This cover closes a model servo's gear room and hangs the servo on its plate. Datum: middle of the underside, x toward the motor, z up, mm.
- Case: 40.3×20.2, top z 28.3; a locating rim 38.46×18.36 rises inside to 29.3.
- Four 1.8 thread-forming screws at (±17.55, ±7.5) end at z 34.7.
- Plate: z 31.8, cut-out 41×20.5, M3 screws on 48×10.
- Output axis x −9.8: bearing 13×3.5 from z 38.9, 390 N; shaft 5.99; spline free above z 45.2.
- Pin bushes up from z 38.9: 4×3 at x 1.2, 310 N; 3×2 at x 10.35.
- Gears: Ø17.7 at x −9.8, z 31.2–35.7; Ø15.1 at x 1.2, z 36.1–38.6; Ø14.5 at x 10.35, z 29.2–30.7.
- A 25° wide tooth on the output wheel, radius 6.7–8.8, z 35.7–38.8, must stop 90° either side of −x at 3.1 N·m.
- Label 13.2×9.4.

Splashes, 80 °C; 30,000 a year.

Bearing seat, bushes, stops and ears all have to hold their places to each other, so I make them in one moulding of glass-filled nylon. The mould parts under the ears, at the plate's face, and the core forms the whole gear room.

The bearing seat is 12.96 mm, a 0.04 mm press on the outer ring. A relief 11 mm across keeps the roof off the inner ring. The bush seats are 0.03 mm tight. Webs tie these bosses to the walls and to each other.

The stops are buttresses growing out of roof and side walls. At a mean radius of 7.6 mm, 3.1 N·m makes 410 N on about 5.8 mm², or 70 MPa. Their roots are rounded to 0.4 mm.

The ears are 2.2 mm thick with a sloping rib between the holes. The holes open to the end through 2.4 mm slots, too narrow for an M3 screw to leave. The boss round the shaft ends at z 44.9, below the arm.

The 6.2 mm hole alone would let splashes in: it leaves 0.1 mm open all round the shaft, straight above the bearing. So the roof has a groove 7.8 mm across from the relief up to z 43.8, for a 6×1 mm nitrile O-ring on the shaft. The groove leaves 0.9 mm for the ring's 1 mm section, a squeeze of about a tenth. The ring goes in greased before the bearing, which then keeps it there.

A dry seam on the case would leak too, so the seam at z 28.3 gets a thin coat of non-setting polyurethane jointing compound at assembly, and the cover still lifts off for service. Vapour from silicone sealant would foul the motor's brushes.

The part in build123d (millimetres):

```python
"""Top cover."""

import functools
import math
from build123d import *

CASE_L, CASE_W, CASE_R = 40.3, 20.2, 1.2
HIGH_SEAM = 28.3  # joint with the case, coated with jointing compound at assembly
ROOF_Z = 43.9
DRAFT = 1.0
RIM = 0.85
RECESS_R = 1.7
RECESS_L, RECESS_W = CASE_L - 2 * RIM, CASE_W - 2 * RIM
SCREW_INSET = 2.6
SCREW_L = 33.0
SCREW_PILOT = 1.45
SCREW_X, SCREW_Y = CASE_L / 2 - SCREW_INSET, CASE_W / 2 - SCREW_INSET
SIDES = (-1, 1)
CORNERS = [(i * SCREW_X, j * SCREW_Y) for i in SIDES for j in SIDES]
LEAD_IN = 0.3
EAR_Z, EAR_T, EAR_SPAN, EAR_W, EAR_R = 31.8, 2.2, 54.4, 19.4, 2.0
MOUNT_X, MOUNT_Y, MOUNT_D, MOUNT_SLOT = 48.4, 10.0, 4.5, 2.4
EAR_RIB_W, EAR_RIB_ROOT, EAR_RIB_TIP, EAR_RIB_DRAFT, EAR_BLEND = 1.2, 2.3, 0.6, 5, 12
EAR_EDGE, EAR_RIB_FOOT = 0.3, 0.25
STAGE_2, STAGE_3, STAGE_4 = (0.3, 14, 47, 1.5), (0.3, 12, 49, 2.5), (0.4, 12, 43, 4.5)
SHIFT = 0.4
END_PLAY, GEAR_GAP = 0.1, 0.4  # along the pins, and between wheels that pass each other


def centres(stage):
    return stage[0] * (stage[1] + stage[2]) / 2


def wheel_d(stage):
    return stage[0] * (stage[2] + 2 - 2 * SHIFT)


OUT_X = -9.8
CENTRE_X = OUT_X + centres(STAGE_4)
OUTER_X = CENTRE_X + centres(STAGE_2)
CENTRE_PIN_D = 2.5
OUTER_PIN_D = 2.0
COVER_BUSH = (CENTRE_PIN_D, 4.0, 3.0)
OUTER_BUSH = (OUTER_PIN_D, 3.0, 2.0)
BUSH_PRESS = 0.03
BUSH_FLANGE_T = 0.2
EDGE = 0.1
PINION_1_L = 3.2
PINION_3_L = 7.5
DECK_Z = 27.5
GEAR_1_Z = DECK_Z + BUSH_FLANGE_T + END_PLAY
PINION_3_Z = GEAR_1_Z + PINION_1_L + END_PLAY
TRAIN_TOP = PINION_3_Z + PINION_3_L
WHEEL_3_Z = TRAIN_TOP - STAGE_3[3]
OUTPUT_Z = WHEEL_3_Z - GEAR_GAP - STAGE_4[3]
COVER_BUSH_Z = TRAIN_TOP + END_PLAY + BUSH_FLANGE_T
BEARING_BORE = 6.0
BEARING_D = 13.0
BEARING_W = 3.5
UPPER_BEARING_Z = COVER_BUSH_Z
SEAT_PRESS = 0.04
RELIEF_D, RELIEF_H = 11.0, 0.2  # keeps the floor of the bearing's recess off the inner ring
SEAL_D, SEAL_TOP = 7.8, 43.8  # groove for a 6 x 1 O-ring on the shaft, which the bearing keeps in
JOURNAL_Z, UPPER_SEAT_Z, UPPER_SEAT_TOP = UPPER_BEARING_Z - END_PLAY, 39.8, UPPER_BEARING_Z + BEARING_W
TRAVEL, STOP_ANGLE, STOP_TOP_R, STOP_CLEAR, STOP_ROOT_R = 90, 3 * 360 / STAGE_4[2], 8.5, 0.25, 0.4
BUTTRESS = [(0, 6.4), (3.0, 6.4), (8.5, 8.9), (8.5, 11), (0, 11)]  # in plan, from the output's axis
BUTTRESS_Z = OUTPUT_Z + STAGE_4[3] + 2 * END_PLAY
HOOD = [(EAR_Z, -CASE_L / 2, CASE_L / 2, CASE_W / 2, 4.0), (34.5, -20.05, 20.05, 10.02, 4.0), (37.0, -19.85, 19.95, 9.88, 4.0),
        (40.5, -18.8, 19.85, 9.4, 3.7), (ROOF_Z, -16.8, 19.7, 8.4, 3.2)]
ROOF_R = 1.6
BOSS_D, BOSS_H, BOSS_EDGE, SHAFT_HOLE_D = 11.9, 1.0, 0.25, 6.2
TICK_ANGLE, TICK_L, TICK_W, TICK_H = 14, 1.2, 0.4, 0.15
LABEL_X = 3.5
LABEL_L = 13.2
LABEL_W = 9.4
LABEL_R = 1.0
LABEL_GAP = 0.2
LABEL_DEPTH = 0.3
STEP_X, STEP_FOOT_X, STEP_FOOT_Z, STEP_FOOT_R, NOSE_Z, NOSE_EDGE = 11.7, 12.7, 41.3, 0.6, 40.2, 0.4
PAD_X, PAD_Y, PAD_L, PAD_W, PAD_R, PAD_Z, PAD_SLOPE, PAD_TAPER, PAD_EDGE = 16.2, 8.6, 8.2, 9.0, 3.0, 41.8, 9, 15, 0.5
WAVE_X, WAVE_PITCH, WAVE_COUNT, WAVE_W, WAVE_BOW, WAVE_T, WAVE_H = 17.0, 0.9, 3, 5.2, 0.5, 0.45, 0.15
ROOM = [(HIGH_SEAM, -RECESS_L / 2, RECESS_L / 2, RECESS_W / 2, RECESS_R), (37.0, -18.85, 18.85, 8.9, 3.0), (42.4, -16.4, 18.2, 7.5, 2.5)]
SCREW_BOSS_R, BEARING_BOSS_D, BUSH_WALL, WEB_T, ROOM_STEP_X, NOSE_WALL, WHEEL_CLEAR = 2.0, 15.8, 1.4, 1.2, 10.6, 1.3, 0.2
DECK_RIM_Z = HIGH_SEAM + 1.0
HEAD_ROOM_H = 1.7


def level(z):
    return Plane.XY.offset(z)


def edges_at(part, z):
    return [e for e in part.edges() if abs(e.bounding_box().min.Z - z) + abs(e.bounding_box().max.Z - z) < 1e-3]


def turned(points):
    """A half section through (diameter, z) points, ready to revolve."""
    return Face(Wire.make_polygon([(d / 2, 0, z) for d, z in points]))


def plan(z, x0, x1, half_width, r):
    """A rounded rectangle at height z."""
    with BuildSketch(level(z), mode=Mode.PRIVATE) as outline:
        with Locations(((x0 + x1) / 2, 0)):
            RectangleRounded(x1 - x0, 2 * half_width, r)
    return outline.sketch.face()


def drafted(d, z0, z1, x=0.0, y=0.0, draft=DRAFT):
    """A moulded round, d across at z0, that narrows toward z1."""
    way = Plane((x, y, z0), z_dir=(0, 0, math.copysign(1, z1 - z0)))
    return Solid.make_cone(d / 2, d / 2 - abs(z1 - z0) * math.tan(math.radians(draft)), abs(z1 - z0), way)


@functools.cache
def nose_cut():
    """What the step and the slope take off the motor end of the top cover; two oval pads stay."""
    run, far = CASE_L / 2 - STEP_FOOT_X, CASE_L / 2 + 2
    with BuildPart() as pad:
        with BuildSketch(Plane((PAD_X, PAD_Y, PAD_Z), x_dir=(1, 0, -math.tan(math.radians(PAD_SLOPE))), z_dir=(math.tan(math.radians(PAD_SLOPE)), 0, 1))):
            RectangleRounded(PAD_L, PAD_W, PAD_R)
        extrude(amount=-3, taper=-PAD_TAPER)
        fillet(pad.faces().sort_by(Axis.Z)[-1].edges(), PAD_EDGE)
    with BuildPart() as cut:
        with BuildSketch(Plane.XZ) as side:
            Polygon((2 * STEP_X - STEP_FOOT_X, 2 * ROOF_Z - STEP_FOOT_Z), (STEP_FOOT_X, STEP_FOOT_Z),
                    (far, STEP_FOOT_Z + (NOSE_Z - STEP_FOOT_Z) * (far - STEP_FOOT_X) / run), (far, 2 * ROOF_Z - STEP_FOOT_Z), align=None)
            fillet(side.vertices().sort_by(Axis.X)[1], STEP_FOOT_R)
        extrude(amount=CASE_W, both=True)
        add([pad.part, pad.part.mirror(Plane.XZ)], mode=Mode.SUBTRACT)
    return cut.part


def ear_rib():
    """The sloping rib between the holes of an ear."""
    foot = EAR_Z + EAR_T / 2
    with BuildPart() as rib:
        for x, rise in ((CASE_L / 2 - 0.5, EAR_RIB_ROOT), (EAR_SPAN / 2 - EAR_EDGE - 0.1, EAR_RIB_TIP)):
            with BuildSketch(Plane.YZ.offset(x)) as section:
                height = EAR_T / 2 + rise
                with Locations((0, foot)):
                    Trapezoid(EAR_RIB_W + 2 * height * math.tan(math.radians(EAR_RIB_DRAFT)), height, 90 - EAR_RIB_DRAFT, align=(Align.CENTER, Align.MIN))
                fillet(section.vertices().group_by(Axis.Y)[-1], NOSE_EDGE)
        loft(ruled=True)
    return rib.part


def ears():
    """Both ears as one plate, with open holes, rounded upper edges and a blended rib between the holes."""
    rib, top = ear_rib(), EAR_Z + EAR_T
    with BuildPart() as plate:
        extrude(plan(EAR_Z, -EAR_SPAN / 2, EAR_SPAN / 2, EAR_W / 2, EAR_R), amount=EAR_T, taper=DRAFT)
        add([drafted(MOUNT_D + 0.1, top, EAR_Z, i * MOUNT_X / 2, j * MOUNT_Y / 2) for i in SIDES for j in SIDES], mode=Mode.SUBTRACT)
        with BuildSketch(level(EAR_Z)):
            with GridLocations(EAR_SPAN, MOUNT_Y, 2, 2):
                Rectangle(EAR_SPAN - MOUNT_X, MOUNT_SLOT)
        extrude(amount=EAR_T, mode=Mode.SUBTRACT)
        fillet(edges_at(plate, top), EAR_EDGE)
        add([rib, rib.mirror(Plane.YZ)])
        fillet([e for e in edges_at(plate, top) if EAR_RIB_W / 2 < abs(e.center().Y) < EAR_RIB_W], EAR_RIB_FOOT)
    return plate.part


@functools.cache
def cover_skin():
    """The outside of the top cover as one solid."""
    nose, plate, slope = nose_cut(), ears(), (NOSE_Z - STEP_FOOT_Z) / (CASE_L / 2 - STEP_FOOT_X)
    with BuildPart() as skin:
        loft([plan(*row) for row in HOOD])
        fillet(skin.faces().sort_by(Axis.Z)[-1].edges(), ROOF_R)
        add(nose, mode=Mode.SUBTRACT)
        fillet(skin.edges(Select.NEW), NOSE_EDGE)
        # Skirt under the ears; its corners lean in to the ears' sides
        for amount, taper in ((HIGH_SEAM - EAR_Z, DRAFT * 0.6), (EAR_T, EAR_BLEND)):
            extrude(plan(EAR_Z, -CASE_L / 2, CASE_L / 2, CASE_W / 2, CASE_R), amount=amount, taper=taper)
        add(plate)
        # Boss round the output, with a pair of ticks on each side
        add(drafted(BOSS_D, ROOF_Z - BOSS_H, ROOF_Z + BOSS_H, OUT_X))
        fillet(skin.faces().sort_by(Axis.Z)[-1].edges(), BOSS_EDGE)
        with BuildSketch(level(ROOF_Z + TICK_H)):
            with Locations((OUT_X, 0)):
                for lean in SIDES:
                    with PolarLocations(BOSS_D / 2, 2, 90 + lean * TICK_ANGLE):
                        Rectangle(2 * TICK_L, TICK_W)
        extrude(amount=-BOSS_H)
        # Recess for the label
        with BuildSketch(level(ROOF_Z)):
            with Locations((LABEL_X, 0)):
                RectangleRounded(LABEL_L + 2 * LABEL_GAP, LABEL_W + 2 * LABEL_GAP, LABEL_R + LABEL_GAP)
        extrude(amount=-LABEL_DEPTH, mode=Mode.SUBTRACT)
        # Three bowed ribs on the slope
        with BuildSketch(Plane((WAVE_X, 0, STEP_FOOT_Z + slope * (WAVE_X - STEP_FOOT_X)), x_dir=(1, 0, slope), z_dir=(-slope, 0, 1))):
            bow = Edge.make_three_point_arc((-WAVE_BOW, -WAVE_W / 2), (0, 0), (-WAVE_BOW, WAVE_W / 2))
            with Locations(*[(k * WAVE_PITCH, 0) for k in range(WAVE_COUNT)]):
                SlotArc(bow, WAVE_T)
        extrude(amount=WAVE_H, both=True)
    return skin.part


def stop_section(gap):
    """The half section of the output's stop tooth above its wheel, with a gap round it; it ends below the ground journal and slopes away under the bearing."""
    face, top = OUTPUT_Z + STAGE_4[3], JOURNAL_Z + gap
    return turned([(BEARING_BORE, face), (wheel_d(STAGE_4) + 2 * gap, face), (2 * (STOP_TOP_R + gap), top), (BEARING_D + 2 * WHEEL_CLEAR - 4 * gap, top)])


def stop_sector(section, angle):
    """A half section swept through an angle, evenly to both sides of -x."""
    return Solid.revolve(section.rotate(Axis.Z, 180 - angle / 2), angle, Axis.Z)


def stop_way():
    """The room that the stop tooth sweeps; its ends are the faces of the stops, with rounded roots."""
    with BuildPart() as way:
        add(stop_sector(stop_section(STOP_CLEAR), 2 * TRAVEL + STOP_ANGLE))
        ends = way.edges().filter_by(GeomType.LINE)
        fillet([e for e in ends if e.center().Z > BUTTRESS_Z and math.hypot(e.center().X, e.center().Y) > BEARING_D / 2], STOP_ROOT_R)
    return Pos(OUT_X, 0) * way.part


@functools.cache
def cover_room():
    """The room in the top cover, round its bosses, webs and stops."""
    ceiling, way, bushes = ROOM[-1][0] + 1, stop_way(), ((CENTRE_X, COVER_BUSH), (OUTER_X, OUTER_BUSH))
    with BuildPart() as room:
        loft([plan(*row) for row in ROOM], ruled=True)
        # Screw bosses that run into the corners, scalloped round the output wheel
        with BuildSketch(level(DECK_RIM_Z)):
            with GridLocations(2 * (SCREW_X + SCREW_BOSS_R), 2 * (SCREW_Y + SCREW_BOSS_R), 2, 2):
                RectangleRounded(4 * SCREW_BOSS_R, 4 * SCREW_BOSS_R, SCREW_BOSS_R)
        extrude(amount=ceiling - DECK_RIM_Z, taper=-DRAFT, mode=Mode.SUBTRACT)
        add(drafted(wheel_d(STAGE_4) + 2 * WHEEL_CLEAR + 0.2, HIGH_SEAM, BUTTRESS_Z, OUT_X, draft=DRAFT * 0.7))
        # Lower ceiling under the slope
        with BuildSketch(Plane.XZ):
            Polygon((ROOM_STEP_X - 0.3, ceiling), (ROOM_STEP_X, UPPER_SEAT_Z), (STEP_FOOT_X + 2, UPPER_SEAT_Z), (CASE_L / 2, NOSE_Z - NOSE_WALL), (CASE_L / 2, ceiling), align=None)
        extrude(amount=CASE_W, both=True, mode=Mode.SUBTRACT)
        # Bosses for the upper bearing and the pin bushes, tied to the walls and to each other by webs
        add(drafted(BEARING_BOSS_D, ceiling, UPPER_SEAT_Z, OUT_X), mode=Mode.SUBTRACT)
        add([drafted(bush[1] + 2 * BUSH_WALL, ceiling, COVER_BUSH_Z, x) for x, bush in bushes], mode=Mode.SUBTRACT)
        for length, width, x in ((CASE_L, 2 * CASE_W, OUT_X + BEARING_D / 4 - CASE_L / 2), (OUTER_X - OUT_X, WEB_T, (OUTER_X + OUT_X) / 2), (WEB_T, CASE_W, CENTRE_X)):
            with BuildSketch(level(UPPER_SEAT_Z)):
                with Locations((x, 0)):
                    Rectangle(length, width)
            extrude(amount=ceiling - UPPER_SEAT_Z, taper=-DRAFT, mode=Mode.SUBTRACT)
        # Buttresses that grow out of roof and side walls, and end the way of the stop tooth
        with BuildSketch(level(BUTTRESS_Z)):
            with Locations((OUT_X, 0)):
                Polygon(*BUTTRESS, align=None)
            mirror(about=Plane.XZ)
        extrude(amount=ceiling - BUTTRESS_Z, dir=(0, 0, 1), taper=-DRAFT * 0.7, mode=Mode.SUBTRACT)
        add(way)
        # Bearing seat with a lead-in; its shoulder faces the outer ring only, and the O-ring's groove lies above it
        seat_d, top = BEARING_D - SEAT_PRESS, UPPER_SEAT_TOP
        seat = turned([(0, BUTTRESS_Z), (seat_d + LEAD_IN + EDGE, BUTTRESS_Z), (seat_d + LEAD_IN, UPPER_SEAT_Z), (seat_d, UPPER_SEAT_Z + LEAD_IN), (seat_d, top),
                       (RELIEF_D, top), (RELIEF_D, top + RELIEF_H), (SEAL_D, top + RELIEF_H), (SEAL_D, SEAL_TOP), (0, SEAL_TOP)])
        revolve(Pos(OUT_X, 0) * seat, Axis((OUT_X, 0, 0), (0, 0, 1)))
        # Seats of the bushes and pilot holes of the case screws
        for x, (_, d, length) in bushes:
            revolve(Pos(x, 0, COVER_BUSH_Z) * blind_hole(d - BUSH_PRESS, length, 0.15), Axis((x, 0, 0), (0, 0, 1)))
        for x, y in CORNERS:
            revolve(Pos(x, y, DECK_RIM_Z) * blind_hole(SCREW_PILOT, HEAD_ROOM_H + SCREW_L + 0.7 - DECK_RIM_Z, LEAD_IN), Axis((x, y, 0), (0, 0, 1)))
    return room.part


def blind_hole(d, depth, lead_in):
    """The half section of a blind hole with a chamfered mouth at z = 0; a negative depth runs downward."""
    return turned([(0, 0), (d + 2 * lead_in, 0), (d, math.copysign(lead_in, depth)), (d, depth), (0, depth)])


skin, room = cover_skin(), cover_room()
with BuildPart() as cover:
    add(skin)
    add(room, mode=Mode.SUBTRACT)
    with Locations((OUT_X, 0, ROOF_Z + BOSS_H)):
        Hole(SHAFT_HOLE_D / 2, ROOF_Z + BOSS_H - UPPER_SEAT_TOP)

result = cover.part
```
